A circuit breaker pole is assembled lying in an open base, and this part closes it; 600,000 are needed a year. Positions are depth from the rail face and height from the lower end. It may reach 9 mm from the seam and 90 mm in height, leaves a 35.4 mm recess for the rail from height 27.3, and its front must pass a 46 mm cut-out. It supports 2 mm pins at (46, 49) and (60.5, 33), ending 6.6 mm from the seam. Spigots of 4.1 mm, 4.5 mm long, with 2.2 mm rivets through them, enter at (4.5, 10.5), (4.5, 79.5), (40.5, 15.7), (40.5, 74.3), (51.2, 26.5) and (59, 57.3). Two more spigots, bored for the fixings of accessories, enter at (10.6, 56.6) and (5.5, 16.2), and a 1 mm barrier, equally long, at depth 1.45 to 2.45 from height 20.2 to 48. An angled barrier, as thick and as long, enters at depth 40.6 to 41.6 from height 18.9 to 24.9, and runs on to depth 48.3 at height 23.9 to 24.9. A pawl turns on a 1.5 mm pin that swings 10.5 mm from the first pin, and a wire link hooks into holes in the pawl and the handle. They reach 4.0 and 6.75 mm from the seam, and must not drift off the pin or out of the holes. A 2.4 mm finger from the next pole passes through, sweeping 24° at 9.3 mm radius about the first pin. Inside are 400 V, arc gas and a 125 °C heater.

The part needs insulation, flame resistance and many located seats in one piece, so it is moulded in PA6-GF30 V0 and pulled across the pole. The side wall is 1.3 mm, which leaves 7.7 mm of depth inside. Ribs rise from it toward the seam, with 0.6° draft where they are over 3 mm tall.

Sockets of 4.3 mm, 4.7 mm deep, take the spigots with play at their sides and ends. The overlap lengthens the creep path to the rivets. The straight barrier passes 0.15 mm inside the rail wall, through notches in the ribs, and the angled one 0.1 mm inside the walls under the nose. The pins sit in 2.05 mm holes that run 0.4 mm past their ends.

An arc-shaped rib stops 0.2 mm above the pawl, and a straight one 0.15 mm above the link, so the pawl can't leave its pin, nor the link its holes, once the pole is closed. The finger passes through a curved slot 3 mm wide, 0.3 mm clear on each side.

The part in CadQuery (millimetres):

```python
"""Cover."""

import math
import cadquery as cq

MODULE = 18
HEIGHT = 90
BACK, SHOULDER, NOSE_STEP, FRONT = -5.4, 44, 57, 64
NOSE_LOW, FACE_LOW = 22.5, 23
LABEL_LOW = 42.5  # from here up, the base's front wall spans the whole pole
RAIL_LOW, RAIL_HIGH, RAIL_SLOT = 27.3, 62.7, 1.3  # EN 60715 hat rail TH35
WALL, DRAFT, PLAY = 1.3, 0.6, 0.1
SIDE = MODULE / 2
FLOOR = SIDE - WALL
CHEEK_R, CHEEK_Z, INNER_CHEEK_R, LOCK_ANGLE = 9.5, 5.8, 8, 29
WINDOW_Y = 46.3
PANE_X = 62.5
PANE_T = 0.5
PANE_W = 5
RIVETS = {(4.5, 10.5): 5.5, (4.5, 79.5): 5.5, (40.5, 15.7): 5, (40.5, 74.3): 5, (51.2, 26.5): 6, (59, 57.3): 6.2}  # place: well
PORTS = {(10.6, 56.6): 9, (5.5, 16.2): 5}  # wells for the fixings of accessories
DIMPLES = {(59, 44.5): 2, (59, 51): 2}
RIVET_D = 2.2
WELL = 1.2
LAP = 4.5  # the base reaches this far into the cover round the rivets, before the rail and under the nose
SCREEN_Z = 6.1  # and this far between splitter stack and lower terminal
GRIP_X, GRIP_Y, TONGUE_X, MOUTH_X, MOUTH_W = 37.5, 87.6, 30, 15.4, 8.4
WING_X = (24.5, 36)  # the grip's wings
SHUTTER_X, SHUTTER_Y, SHUTTER_T, SHUTTER_Z = 5.1, 86.2, 1, 6.1
CATCH_Z = 7.6
CATCH_EYE = 11.6
HANDLE_AT, DRUM_R, DRUM_W = (60.5, 33), 6.5, 8.4
PIVOT = (46, 49)
PIVOT_D = 2
PIVOT_L = 14
BOSS_D = 4.4
PIVOT_Z, END_PLAY = -7.4, 0.4  # the holes take a pin that is 0.5 over its length (ISO 2338)
LATCH_TOP = 4
RUNNING, CRUSH, RIB_D = 0.15, 0.2, 0.6
COUPLER_R = 9.3
COUPLER_ANGLE = -70
COUPLER_D = 2.4
SCREW_Y = 81.7
SCREW_TIP = 24.6
SCREW_L = 13.4
THREAD = 5
PLATE_X, SHELF_Y, LEG_Y = SCREW_TIP - 0.6, 74.2, 15.6
RUNNER_X, RUNNER_T = 3, 0.8
CAGE_TRAVEL = 8
CAGE_NOTCH = (17, 19)
NECK_X = 18.3
SHELF_SLOT = 1.04
SET_SCREW_X = 10.2
NUT_Y = 73.3
LINER_PEGS, LINER_Z, LINER_T = [(11, 41), (23, 49)], 4.1, 1.5


def lean(start, end):
    """How far a wall leans in from start to end. Moulded walls over 3 mm get draft."""
    depth = abs(end - start)
    return depth * math.tan(math.radians(DRAFT)) if depth > 3 else 0


def outline(start, end, *points):
    """A prism on a counterclockwise polygon, narrower at its end if it has draft."""
    inset, count = lean(start, end), len(points)
    foot, head = [], []
    for i in range(count):
        before, corner, after = (cq.Vector(*points[j % count]) for j in (i - 1, i, i + 1))
        u, v = (corner - before).normalized(), (after - corner).normalized()
        shift = cq.Vector(0, 0, 1).cross(u + v) * (inset / (1 + u.dot(v)))
        foot.append(corner + cq.Vector(0, 0, start))
        head.append(corner + shift + cq.Vector(0, 0, end))
    sides = [[foot[i - 1], foot[i], head[i], head[i - 1]] for i in range(count)]
    faces = [cq.Face.makeFromWires(cq.Wire.makePolygon(loop, close=True)) for loop in (foot, head, *sides)]
    return cq.Workplane(obj=cq.Solid.makeSolid(cq.Shell.makeShell(faces)))


def rects(start, end, *boxes):
    return cq.Workplane().newObject(
        [outline(start, end, (x0, y0), (x1, y0), (x1, y1), (x0, y1)).val() for x0, y0, x1, y1 in boxes])


def both_ends(start, end, *boxes):
    """Rectangles at the upper terminal, and the same at the lower one."""
    return rects(start, end, *boxes, *[(x0, HEIGHT - y1, x1, HEIGHT - y0) for x0, y0, x1, y1 in boxes])


def discs(start, end, d, *places):
    inset = lean(start, end)
    radii = {start: d / 2, end: d / 2 - inset}
    top, bottom = max(radii), min(radii)
    down = cq.Vector(0, 0, -1)
    solids = []
    for x, y in places:
        at = cq.Vector(x, y, top)
        if inset:
            solids.append(cq.Solid.makeCone(radii[top], radii[bottom], top - bottom, at, down))
        else:
            solids.append(cq.Solid.makeCylinder(d / 2, top - bottom, at, down))
    return cq.Workplane().newObject(solids)


def lock_notches(start, end, radius, length, width):
    return (cq.Workplane("XY", origin=(*HANDLE_AT, start))
            .polarArray(radius, -LOCK_ANGLE, 2 * LOCK_ANGLE, 2)
            .rect(length, width).extrude(end - start))


def shell_outside():
    """The outer form of the shell."""
    lower_front = [(GRIP_X, 0), (GRIP_X, HEIGHT - GRIP_Y), (SHOULDER, HEIGHT - GRIP_Y), (SHOULDER, 18.2), (43, 19),
                   (43, NOSE_LOW), (NOSE_STEP, NOSE_LOW), (NOSE_STEP, FACE_LOW), (FRONT, FACE_LOW)]
    part = outline(0, SIDE, (BACK, 0), *lower_front, *[(x, HEIGHT - y) for x, y in lower_front[::-1]],
                   (-1.5, HEIGHT), (-4.5, 71), (-4.5, 64), (-3.2, RAIL_HIGH), (0, RAIL_HIGH), (0, RAIL_LOW),
                   (-2.5, RAIL_LOW), (BACK, 23.5))
    part = part.union(discs(0, SIDE, 2 * CHEEK_R, HANDLE_AT))
    part = part.faces(">Z").edges().chamfer(0.25)

    # fixed hook behind the rail's upper lip
    part = part.union(outline(0, 5, (-RAIL_SLOT, 63), (-3, 63), (-3, 61), (-1.8, 61), (-RAIL_SLOT, 61.6)))

    wells = cq.Workplane()
    for at, d in (RIVETS | PORTS | DIMPLES).items():
        wells.add(discs(SIDE, SIDE - 0.4, d, at))
    part = part.cut(wells)
    part = part.cut(discs(SIDE, SIDE - WELL, 4.2, *RIVETS, *PORTS))
    part = part.cut(lock_notches(SIDE, SIDE - WELL, CHEEK_R, 2.8, 3))  # notches for a handle lock

    # room for the base's label wall; a tab shuts the pane's rebate
    top, half = HEIGHT - FACE_LOW, PANE_W / 2 + PLAY
    wall_x, tab_x = FRONT - WALL - PLAY, PANE_X + PANE_T + PLAY
    return part.cut(outline(
        SIDE, 0, (wall_x, LABEL_LOW - PLAY), (FRONT + 1, LABEL_LOW - PLAY), (FRONT + 1, top + 1),
        (NOSE_STEP - PLAY, top + 1), (NOSE_STEP - PLAY, top - WALL - PLAY), (wall_x, top - WALL - PLAY),
        (wall_x, WINDOW_Y + half), (tab_x, WINDOW_Y + half), (tab_x, WINDOW_Y - half), (wall_x, WINDOW_Y - half)))


def shell():
    """The cover's walls, beds and channels; make_end_cover adds the rest, except the coupler's slot."""
    part = shell_outside()

    # the cheek steps down toward the handle
    part = part.cut(rects(0, CHEEK_Z, (FRONT, FACE_LOW, 71, 43)))
    inner_z = DRUM_W / 2 + 0.2
    part = part.union(discs(CHEEK_Z, inner_z, 2 * INNER_CHEEK_R, HANDLE_AT)
                      .cut(lock_notches(CHEEK_Z, inner_z, INNER_CHEEK_R, 0.8, 1.5)))

    lower = [(3.8, WALL), (3.8, 3.6), (41.7, 3.6), (41.7, 23.8), (56, 23.8), (56, 24.3), (FRONT - WALL, 24.3)]
    part = part.cut(outline(0, FLOOR, (WALL, WALL), *lower, *[(x, HEIGHT - y) for x, y in lower[::-1]],
                            (-0.4, HEIGHT - WALL), (-3.2, 71), (-3.2, 64.5), (WALL, 64.5))
                    .add(discs(0, FLOOR, 12.6, HANDLE_AT)))

    # terminal pockets, stops on both sides of the screws' heads, vent baffle and rivet tubes
    part = part.union(
        both_ends(FLOOR, 0, (12, 75.8, 13.2, 86.6), (3.8, 85, 13, 86.6), (12.5, 75.8, 40, 77),
                  (36.85, 76.8, SCREW_TIP + SCREW_L - 0.05, 86.6), (40.7, 76.8, 42, 78.8), (40.7, 84.6, 42, 86.6))
        .add(rects(FLOOR, 0, (7, 9.9, 9.6, 11.1), (0.5, 8.5, 3, 12.2), (0.5, 14.7, 4.5, 18.7), (6.1, 80, 7.4, 85.5)))
        .add(discs(FLOOR, 0, 6.1, *RIVETS, *PORTS)))
    # beds of the cages
    part = part.union(both_ends(FLOOR, 7, (12.5, 81.1, 37.5, 82.3)))
    # screens the lower terminal from the arc's gas, and cradles the bobbin
    part = part.union(
        cq.Workplane("XY", origin=(0, 0, FLOOR))
        .polyline([(19.3, 14), (23, 17.7), (27.5, 17.7), (30.6, 20.8), (30.6, 22.9), (31.8, 22.9), (31.8, 20.2),
                   (28, 16.4), (23.5, 16.4), (21.1, 14)])
        .close().extrude(SCREEN_Z - FLOOR))
    # bed of the splitter stack
    part = part.union(rects(FLOOR, 6.15, (14, 18.2, 21, 19.4), (7, 35.1, 23, 36.3), (0.5, 26, 3.3, 27.2)))
    # bed of the yoke
    part = part.union(rects(FLOOR, 6.1, (27.5, 22, 28.8, 32), (28, 22, 32, 24), (27, 41.1, 41.4, 42.1)))
    # seats of yoke, runner and terminal plates
    part = part.union(rects(
        FLOOR, 3.2, (26.2, 38, 27.4, 43.3), (26.2, 42.1, 30.5, 43.3), (40.5, 41.2, 41.7, 43.3), (39.5, 42.1, 41.7, 43.3),
        (0.5, 35.1, 4.4, 38), (0.5, 18, 3.3, 19.9), (28.5, 14, 29.7, LEG_Y - 0.7)))
    # grips the upper terminal, so that a pull on the cable can't tilt the bimetal
    part = part.union(rects(
        FLOOR, 1.5, (NECK_X, 72.2, 25.9, SHELF_Y - SHELF_SLOT / 2), (SCREW_TIP, 72.2, 25.9, 76),
        *[(x, SHELF_Y + SHELF_SLOT / 2, x + 1.4, 76) for x in (NECK_X, 21)]))

    # stepped pegs for the liner, each with three crush ribs
    part = part.union(discs(FLOOR, LINER_Z + LINER_T, 3.2, *LINER_PEGS))
    peg_d = 2
    rib_r = (peg_d + CRUSH - RIB_D) / 2
    ribs = [(x + rib_r * math.cos(math.radians(a)), y + rib_r * math.sin(math.radians(a)))
            for x, y in LINER_PEGS for a in (0, 120, 240)]
    part = part.union(discs(LINER_Z + LINER_T, LINER_Z, peg_d - PLAY, *LINER_PEGS)
                      .add(discs(LINER_Z + LINER_T, LINER_Z, RIB_D, *ribs)))

    # bosses of the pivot pins
    part = part.union(discs(FLOOR, LATCH_TOP + RUNNING, BOSS_D, PIVOT))
    part = part.union(discs(FLOOR, DRUM_W / 2 + RUNNING, 4, HANDLE_AT))
    part = part.cut(cq.Workplane("XY", origin=(0, 0, PIVOT_Z - END_PLAY)).pushPoints([HANDLE_AT, PIVOT])
                    .circle((PIVOT_D + 0.05) / 2).extrude(PIVOT_L + 2 * END_PLAY))

    # slots for runner and terminal plates
    runner_half = RUNNER_T / 2 + PLAY
    part = part.cut(rects(0, 4.1, (RUNNER_X - runner_half, 20, RUNNER_X + runner_half, 41))
                    .add(both_ends(0, 4.1, (PLATE_X - 0.7, 75, PLATE_X + 0.7, 78))))
    # the slot's ends stop the handle
    part = part.cut(discs(0, DRUM_W / 2 + 0.2, 2 * DRUM_R + 0.6, HANDLE_AT))
    # mouths for 35 mm2 wire (EN 60999) or comb pins, recesses in the shoulders
    # the rear mouths are blind, without a second clamp
    part = part.cut(both_ends(0, MOUTH_W / 2, (MOUTH_X, 86, WING_X[0], 91), (MOUTH_X, 88, TONGUE_X, 91),
                              (42.9, 67.6, 45, 73.4), (8.2, 87, 13.7, 91)))
    # shallow field round the mouths
    part = part.cut(both_ends(0, 5.2, (7, 89.7, 30.5, 91)))
    # channels of the shutters, pockets of the grips' wings
    end = CAGE_NOTCH[1] + CAGE_TRAVEL + 0.2
    part = part.cut(both_ends(
        0, SHUTTER_Z + RUNNING, (SHUTTER_X - 0.2, SHUTTER_Y - RUNNING, end, SHUTTER_Y + SHUTTER_T + 0.25),
        (WING_X[0] - RUNNING, 87, end, 88.85), (WING_X[0], GRIP_Y, WING_X[1] + RUNNING, 88.85)))
    part = part.cut(both_ends(0, 2.9, (29, GRIP_Y, 38, 91)))
    # channel of the rail catch
    part = part.cut(rects(0, CATCH_Z, (-4.3, -1, 0.15 - RAIL_SLOT, 28)))
    # the vent's outlet, and a screwdriver's way to the catch beside the cable
    part = part.cut(outline(0, CATCH_EYE / 2, (-2, -1), (7, -1), (3.6, 2.4), (3.6, 5), (-2, 5)))

    for start, d in (36, THREAD + 0.4), (40, 7.4):
        part = part.cut(cq.Workplane("YZ", origin=(start, 0, 0)).pushPoints([(SCREW_Y, 0), (HEIGHT - SCREW_Y, 0)])
                        .circle(d / 2).extrude(45 - start))
    # notch for a terminal seal
    part = part.cut(cq.Workplane("YZ", origin=(42.8, HEIGHT - SCREW_Y, SIDE)).slot2D(4, 2.4, 90).extrude(45 - 42.8))
    # nick in the seam under each grip
    return part.cut(both_ends(0, 0.4, (43, 87, 45, 88)))


def nut_pocket(part):
    # Holds the calibration nut behind the upper terminal
    part = part.union(rects(FLOOR, 0, (5.5, 75.8, 13, 77), (6.1, 72.1, 13.5, NUT_Y - PLAY), (6.1, 72.1, 7.35, 76),
                            (13.05, 72.7, 14.2, 76)))
    part = part.cut(cq.Workplane("XZ", origin=(SET_SCREW_X, 71, 0)).circle(3.4 / 2).extrude(71 - SHUTTER_Y))
    return part.union(rects(FLOOR, 3.3, (SET_SCREW_X - 0.6, 73, SET_SCREW_X + 0.6, 76)))


def sector(start, end, inner, outer, angle):
    """A drafted piece of a ring round the pivot, that hangs down from start."""
    x, y = PIVOT
    reach, a = 2 * outer, math.radians(angle)
    bore = cq.Solid.makeCone(inner, inner + lean(start, end), start - end, cq.Vector(x, y, start), cq.Vector(0, 0, -1))
    wedge = outline(start, end, (x, y), (x + reach, y), (x + reach * math.cos(a), y + reach * math.sin(a)))
    return discs(start, end, 2 * outer, PIVOT).cut(bore).intersect(wedge)


def make_end_cover():
    part = nut_pocket(shell())
    # pockets for the clips of a terminal cover
    part = part.cut(both_ends(0, 4, (42.5, 69.5, 44, 71.3)))
    # keeps the pawl and its pin in place
    part = part.union(sector(FLOOR, LATCH_TOP + 0.2, 10.3, 11.5, 18))
    # keeps the link in its holes
    part = part.union(rects(FLOOR, 6.9, (55, 40.5, 60, 41.7)))
    # room for the pane, and a rib that holds it
    play = 3 * PLAY
    half = PANE_W / 2 + play
    part = part.cut(rects(0, FLOOR, (PANE_X - play, WINDOW_Y - half, PANE_X + PANE_T + play, WINDOW_Y + half)))
    part = part.union(rects(FLOOR, 4.8, (PANE_X - 1.3, 44.3, PANE_X - PLAY, 48.3)))
    # sockets for the base's spigots and barrier
    part = part.cut(discs(0, LAP + 0.2, 4.3, *RIVETS, *PORTS).add(rects(0, LAP + 0.2, (WALL, 20, 2.6, 48.2))))
    part = part.cut(rects(0, SCREEN_Z, (19.1, 13.95, 21.5, 14.5)))
    return part.cut(discs(0, SIDE, RIVET_D + 0.35, *RIVETS, *PORTS))


def polar(r, angle):
    return r * math.cos(math.radians(angle)), r * math.sin(math.radians(angle))


end_shell = make_end_cover()

# A shell that faces another pole has a slot for the trip coupler
slot_outer = COUPLER_R + (COUPLER_D + 0.6) / 2
slot_inner = COUPLER_R - (COUPLER_D + 0.6) / 2
slot_end = COUPLER_ANGLE + 24
slot_middle = COUPLER_ANGLE + 12
coupler_slot = (
    cq.Workplane("XY", origin=(*PIVOT, FLOOR))
    .moveTo(*polar(slot_outer, COUPLER_ANGLE))
    .threePointArc(polar(slot_outer, slot_middle), polar(slot_outer, slot_end))
    .tangentArcPoint(polar(slot_inner, slot_end), relative=False)
    .threePointArc(polar(slot_inner, slot_middle), polar(slot_inner, COUPLER_ANGLE))
    .tangentArcPoint(polar(slot_outer, COUPLER_ANGLE), relative=False)
    .close()
    .extrude(SIDE - FLOOR)
)

result = end_shell.cut(coupler_slot)
```
